Two identical gear motors turn a camera head, one for roll and one for tilt. Both should use the same pinion. Distances run from the motor's face.

- Shaft: 4 mm, 11.5 long, with a flat 1.5 from its axis over the last 8 mm.
- A mounting wall ends at 3 in both places. Nothing stands proud of it.
- Roll: the driven gear has 40 teeth, lies from 3.5 to 7.5, and its axis is 24 away. A wall stands at 12.
- Tilt: the driven gear has 28 teeth, lies from 8.1 to 12.7, and its axis is 19.2 away. A cover stands at 12.9.
- Both gears are module 0.8 with a 20 degree pressure angle.
- Peak torque at the pinion is 0.48 N m, at up to 20 rpm, greased and dry.
- 50 a year.

The two driven gears lie at different heights on the shaft, so one pinion serves both only if it can be turned round. It has 4 mm of teeth and a 4 mm hub. For roll the teeth face the motor and fill 3.5 to 7.5. For tilt the hub faces the motor and the teeth reach the farther gear.

Both centre distances call for 20 teeth. At 0.48 N m the tooth force is 0.48 / 0.008 = 60 N, or about 59 MPa at the tooth root, which 303 stainless bears.

The hub is 10 in diameter, which leaves 3 mm of metal round the shaft. The bore is broached with a flat that carries the torque. It has 0.04 mm of play on the shaft, room for a film of retaining compound. The blank is turned and the teeth are hobbed.

CAD program (CadQuery, mm):

```python
"""Pinion. For roll and tilt.

z = 0 is the toothed end. It lies 3.5 from the motor's face for roll, and 12.2 from it for tilt, where the pinion is turned round.
"""

from math import acos, cos, degrees, pi, radians, sin, sqrt, tan
import cadquery as cq

SMALL_SHAFT_D = 4
SMALL_FLAT = 1.5
HEAD_MODULE = 0.8
PINION_TEETH = 20
HEAD_GEAR_W = 4
HEAD_BACKLASH = 0.08
PINION_HUB_D, PINION_HUB_L = 10, 4


def polar(radius, angle):
    return radius * cos(radians(angle)), radius * sin(radians(angle))


def flank(module, teeth, backlash):
    """Points of an involute tooth's flank from root to tip, as (radius, degrees from the tooth's middle)."""
    pitch, pressure = module * teeth / 2, radians(20)
    base, root, tip = pitch * cos(pressure), pitch - 1.25 * module, pitch + module
    half = (pi * module / 2 - backlash) / (2 * pitch) + tan(pressure) - pressure
    low = max(base, root + 0.1 * module)
    rolls = [(r, acos(min(base / r, 1))) for r in (root, low, (low + pitch) / 2, pitch, (pitch + tip) / 2, tip)]
    return [(r, degrees(half - tan(a) + a)) for r, a in rolls]


def gear_outline(module, teeth, backlash):
    """A spur gear with a tooth on +x."""
    side, step = flank(module, teeth, backlash), 360 / teeth
    root, tip = side[0][0], side[-1][0]
    outline = cq.Workplane("XY").moveTo(*polar(root, -side[0][1]))
    for k in range(teeth):
        middle = k * step
        rise, fall = [polar(r, middle - a) for r, a in side], [polar(r, middle + a) for r, a in side]
        outline = (
            outline.lineTo(*rise[1])
            .threePointArc(rise[2], rise[3])
            .threePointArc(rise[4], rise[5])
            .threePointArc(polar(tip, middle), fall[5])
            .threePointArc(fall[4], fall[3])
            .threePointArc(fall[2], fall[1])
            .lineTo(*fall[0])
            .threePointArc(polar(root, middle + step / 2), polar(root, middle + step - side[0][1]))
        )
    return outline.close()


def flatted_bore(d, to_flat):
    r, x = d / 2 + 0.02, to_flat + 0.02
    y = sqrt(r**2 - x**2)
    return cq.Workplane("XY").moveTo(x, -y).threePointArc((-r, 0), (x, y)).close()


pinion = (
    gear_outline(HEAD_MODULE, PINION_TEETH, HEAD_BACKLASH)
    .extrude(HEAD_GEAR_W)
    .union(cq.Workplane("XY").circle(PINION_HUB_D / 2).extrude(HEAD_GEAR_W + PINION_HUB_L))
    .cut(flatted_bore(SMALL_SHAFT_D, SMALL_FLAT).extrude(HEAD_GEAR_W + PINION_HUB_L))
)

result = pinion
```
